- Backbone of a two-faced advertising display on top of a robot; 1,500 a year.
- Datum: the display's centre; x across, y up. The part lies in the middle plane, hidden in a housing that leaves 574 × 402 across its middle lines.
- Carried by two upright tubes, 25 outside and 21 inside, at x = ±243. They enter from below and end at y = 90; cables come out of their ends.
- Tube clamps at y = −115 and 60: each has M5 screws at ±19, ±15 and M4 screws at ±19, 0 from its own middle.
- Front housing: M4 screws from behind at x = ±130, y = ±157.5. Rear housing: M4 screws at x = ±130, y = ±183.
- M3 fixings: player at (0, ±51), cameras at (±13, 157) and (±26, 157).
- Load: 90 N fore or aft at the middle.

Everything in the display bolts to one middle plane, so a flat laser-cut plate will do. I choose 3.04 mm 5052-H32, 540 × 332 mm, light because it sits high on the robot.

Two 25.6 mm slots with flared mouths guide the tubes in from below. At y = 90 each slot narrows to 19 mm. The shoulders stop the tube's wall and set the height, and the narrow part goes on upward for the cables.

The rear housing's screws lie beyond the plate's edge, so short tabs reach up and down to them. Clinch nuts take the M3 screws and those of the rear housing, since the sheet is too thin to tap well.

Four windows save weight. The plate spans 486 mm between tubes. Beside a side window, at x = 80, the moment is 45 × 0.163 = 7.3 N m on 132 mm of sheet, or 36 MPa. The alloy yields at about 195.

CAD program (FreeCAD, mm):

```python
"""Display frame."""

import FreeCAD as App
import Part
from FreeCAD import Vector
from math import cos, radians, tan

DECK = 3.04
CLEAR = {3: 3.4, 4: 4.5, 5: 5.5, 6: 6.6, 8: 9}  # clearance holes, ISO 273 medium
CLINCH_NUTS = {3: (4.2, 6.3, 1.5), 4: (5.4, 7.9, 2), 5: (6.4, 8.7, 2), 6: (8.7, 11, 4)}  # hole, outside, height
CLINCH = {size: nut[0] for size, nut in CLINCH_NUTS.items()}
HAND_REACH = 251
ARM_SWEEP = 14.5
TUBE_D = 25
TUBE_WALL = 2
TUBE_X = HAND_REACH * cos(radians(ARM_SWEEP))
DISPLAY_BOSSES, DISPLAY_WELLS = ([(x, k * y) for x in (-130, 130) for k in (-1, 1)] for y in (157.5, 183))  # in the front and the rear half
FACE_CAMERA_Y = 157
CLAMP_SCREWS = [(x, y) for x in (-19, 19) for y in (-15, 15)]
FRAME_HALF, TUBE_END_Y, DISPLAY_CLAMP_YS = (270, 166), 90, (-115, 60)
SIDES = (1, -1)


def rounded_block(x, y, width, length, radius, height):
    """A block with rounded upright edges, centred on x, y and the middle plane."""
    block = Part.makeBox(width, length, height, Vector(x - width / 2, y - length / 2, -height / 2))
    return block.makeFillet(radius, [e for e in block.Edges if e.BoundBox.ZLength > height / 2])


def slot(x, y, length, width, height):
    """A round-ended block along y, centred on x, y and the middle plane."""
    r, z = width / 2, -height / 2
    h = length / 2 - r
    a, b = Vector(x + r, y + h, z), Vector(x - r, y + h, z)
    c, d = Vector(x - r, y - h, z), Vector(x + r, y - h, z)
    outline = Part.Wire([
        Part.Arc(a, Vector(x, y + h + r, z), b).toShape(),
        Part.LineSegment(b, c).toShape(),
        Part.Arc(c, Vector(x, y - h - r, z), d).toShape(),
        Part.LineSegment(d, a).toShape(),
    ])
    return Part.Face(outline).extrude(Vector(0, 0, height))


def holes(spots, d, depth=60):
    """Round holes square to the plate, reaching the depth to each side of its middle plane."""
    return [Part.makeCylinder(d / 2, 2 * depth, Vector(x, y, -depth)) for x, y in spots]


def mirrored(*spots):
    return [(s * x, y) for x, y in spots for s in SIDES]


PLAYER_FEET = [(0, -51), (0, 51)]


def pierced(*groups):
    """Holes through a flat plate: diameter and spots."""
    return [hole for d, spots in groups for hole in holes(spots, d)]


SADDLE_SCREWS = mirrored((CLAMP_SCREWS[-1][0], 0))
FACE_CAMERA_SCREWS, MARKER_SCREWS = mirrored((13, FACE_CAMERA_Y)), mirrored((26, FACE_CAMERA_Y))
CLAMP_SPOTS = mirrored(*[(TUBE_X, y) for y in DISPLAY_CLAMP_YS])
DISPLAY_CLAMP_SCREWS, DISPLAY_SADDLE_SCREWS = ([(u + x, v + y) for u, v in CLAMP_SPOTS for x, y in spots] for spots in (CLAMP_SCREWS, SADDLE_SCREWS))


def make_display_frame():
    """Lies in the display's middle plane; each tube is clamped twice, and ends against the shoulders of its slot."""
    frame = rounded_block(0, 0, 2 * FRAME_HALF[0], 2 * FRAME_HALF[1], 8, DECK)
    for x, y in mirrored((DISPLAY_WELLS[-1][0], 0)):
        frame = frame.fuse(slot(x, y, 2 * DISPLAY_WELLS[-1][1] + 18, 18, DECK))
    frame = frame.removeSplitter()

    through = 2 * DECK
    cuts = []
    for x, y in mirrored((TUBE_X, -FRAME_HALF[1])):  # leads the tube in
        low = (TUBE_D + 7) / 2
        high = low - 12 / tan(radians(70))
        lead = Part.makePolygon([Vector(x + u, y + v, -through / 2)
                                 for u, v in ((-low, 0), (low, 0), (high, 12), (-high, 12), (-low, 0))])
        cuts.append(Part.Face(lead).extrude(Vector(0, 0, through)))
    for x, y in mirrored((TUBE_X, TUBE_END_Y)):
        width, length = TUBE_D + 0.6, 2 * FRAME_HALF[1]
        cuts.append(Part.makeBox(width, length, through, Vector(x - width / 2, y - length, -through / 2)))
        cuts.append(slot(x, y, 90, TUBE_D - 2 * TUBE_WALL - 2, through))
    for x, y in mirrored((135, 0)):
        cuts.append(rounded_block(x, y, 110, 200, 15, through))
    for x, y in ((0, 100), (0, -100)):
        cuts.append(rounded_block(x, y, 100, 56, 15, through))
    for tool in cuts:
        frame = frame.cut(tool)

    frame = frame.cut(pierced((CLEAR[5], DISPLAY_CLAMP_SCREWS), (CLEAR[4], DISPLAY_SADDLE_SCREWS + DISPLAY_BOSSES), (CLINCH[4], DISPLAY_WELLS),
                              (CLINCH[3], PLAYER_FEET + FACE_CAMERA_SCREWS + MARKER_SCREWS)))
    return frame.removeSplitter()


result = make_display_frame()
Part.show(result)
```
